Three fence posts at the rear of a robot cell should be one and the same piece, 450 a year, though two of them carry a door's hinges and two hold the end of a mesh panel. Each stands on a welded foot whose top is 9.5 mm above the floor and ends at 1,940 mm under a welded cap; the panel's M6 screws come in at 250, 850 and 1,800 mm, on the middle of the face toward the aisle. The heavier door is 1.29 m wide and weighs about 18 kg.

A post that gets a foot, a cap and hinges welded on is best a plain steel tube. It is 50 × 50 mm S235 with a 6 mm wall, sawn to 1,930 mm, drilled and tapped, then powder coated after welding.

The wall is set by the threads. Three M6 threads go straight into it, and 6 mm gives them a full diameter of engagement, so the panels go up from one side with no nuts inside a closed tube.

Strength follows without effort. The door hangs 18 × 9.81 × 0.70 = 124 N m on the post, and the section modulus is about 12,500 mm³, which gives 10 N/mm².

All three posts get the same three threads, also the one that carries no panel. Three spare threads cost less than a second kind of post to keep apart in the store.

CAD program (build123d, mm):

```python
"""Rear post."""

import math
from functools import cache
from typing import NamedTuple
from build123d import *

LEAD_IN = 0.5
PITCH = {3: 0.5, 4: 0.7, 5: 0.8, 6: 1, 8: 1.25, 10: 1.5, 12: 1.75, 16: 2}
FOOT_PLATE = 9.53
FENCE_H = 1940
POST = 50
POST_WALL = 6
PANEL_BOLTS = (250, 850, 1800)
X, Y, Z, ORIGIN = Vector(1, 0, 0), Vector(0, 1, 0), Vector(0, 0, 1), Vector(0, 0, 0)
ADD = Mode.ADD
SUBTRACT = Mode.SUBTRACT


def facing(at, way, across=None):
    """The plane through a point whose normal is `way`."""
    return Plane(Vector(at), x_dir=across or (Y if abs(Vector(way).X) > 0.9 else X), z_dir=way)


def seat(at, way, across=None):
    """The place of a piece whose z points along `way`."""
    return facing(at, way, across).location


def moved(points, by):
    return [Vector(p) + by for p in points]


def outline(points, plane=Plane.XY):
    """A face through corners (u, v) or (u, v, radius)."""
    face = Face(Wire.make_polygon([(p[0], p[1], 0) for p in points]))
    for u, v, radius in (p for p in points if len(p) == 3 and p[2]):
        face = face.fillet_2d(radius, [min(face.vertices(), key=lambda c: math.hypot(c.X - u, c.Y - v))])
    return plane * (face if face.normal_at().Z > 0 else -face)


def oblong(u0, u1, v0, v1, radius=0):
    return [(u0, v0, radius), (u1, v0, radius), (u1, v1, radius), (u0, v1, radius)]


def prism(points, plane, low, high, mode=ADD):
    """Extrudes an outline between two heights over a plane."""
    extrude(outline(points, plane.offset(low)), high - low, dir=plane.z_dir, mode=mode)


class Cut(NamedTuple):
    """Round features that a tool makes from the side `way`: from `over` above each point to `depth` below it."""
    name: str
    kind: str  # plane (a square), face, pocket, seat, drill, flat (drilled with a flat floor), bore (finished with the boring head), ream or tap
    d: float
    depth: float
    way: Vector
    points: list
    over: float = 0
    core: float = 0  # diameter that is already open
    through: bool = False
    boss: float = 0  # diameter that is left standing
    fine: float = 0  # the pitch of a fine thread
    countersink: float = 0  # its diameter, at 90 degrees
    point: float = 0  # length of the drill's cone

    @property
    def pitch(self):
        return self.fine or PITCH[self.d]


def drilled(name, d, depth, way, points, through=True, kind="drill"):
    return Cut(name, kind, d, depth, way, moved(points, ORIGIN), through=through)


def tapped(name, d, depth, way, points, through=False, fine=0):
    return drilled(name, d, depth, way, points, through, "tap")._replace(fine=fine)


def machine(cuts):
    """Takes the cuts out of the part being built; seats get a lead-in, and blind threads a deeper core hole."""
    for cut in cuts:
        r = cut.d / 2
        bevelled = cut.countersink / 2 - r if cut.countersink else LEAD_IN * (cut.kind == "seat")
        mouth = [(r, -bevelled), (r + bevelled, 0)] if bevelled else [(r, cut.over)]
        floor = [(cut.boss / 2, -cut.depth - cut.point), (r, -cut.depth)]
        if cut.kind == "tap" and not cut.through:
            core, end = r - cut.pitch / 2, -cut.depth - 2 * cut.pitch
            floor = [(0, end), (core, end), (core, -cut.depth), (r, -cut.depth)]
        if cut.kind == "plane":
            tool = Solid.extrude(outline(oblong(-r, r, -r, r)), Z * cut.over)
        else:
            tool = Solid.revolve(outline([*floor, *mouth, (cut.boss / 2, cut.over)], Plane.XZ), 360, Axis.Z)
        add([seat(p, cut.way) * tool for p in cut.points], mode=SUBTRACT)


def around(at, w, h, radius=0):
    return oblong(at[0] - w / 2, at[0] + w / 2, at[1] - h / 2, at[1] + h / 2, radius)


def tube(w, h, wall, low, high):
    prism(around((0, 0), w, h, 1.5 * wall), Plane.XY, low, high)
    prism(around((0, 0), w - 2 * wall, h - 2 * wall, 0.5 * wall), Plane.XY, low, high, SUBTRACT)


def in_wall(name, d, way, heights, size=POST):
    return tapped(name, d, POST_WALL, way, [way * size / 2 + Z * z for z in heights], True)


REAR_POST_CUTS = [in_wall("panel screws", 6, -Y, PANEL_BOLTS)]


def post(size, low, high, cuts):
    with BuildPart() as piece:
        tube(size, size, POST_WALL, low, high)
        machine(cuts)
    return piece.part


@cache
def make_rear_post():
    return post(POST, FOOT_PLATE, FENCE_H, REAR_POST_CUTS)


result = make_rear_post()
```
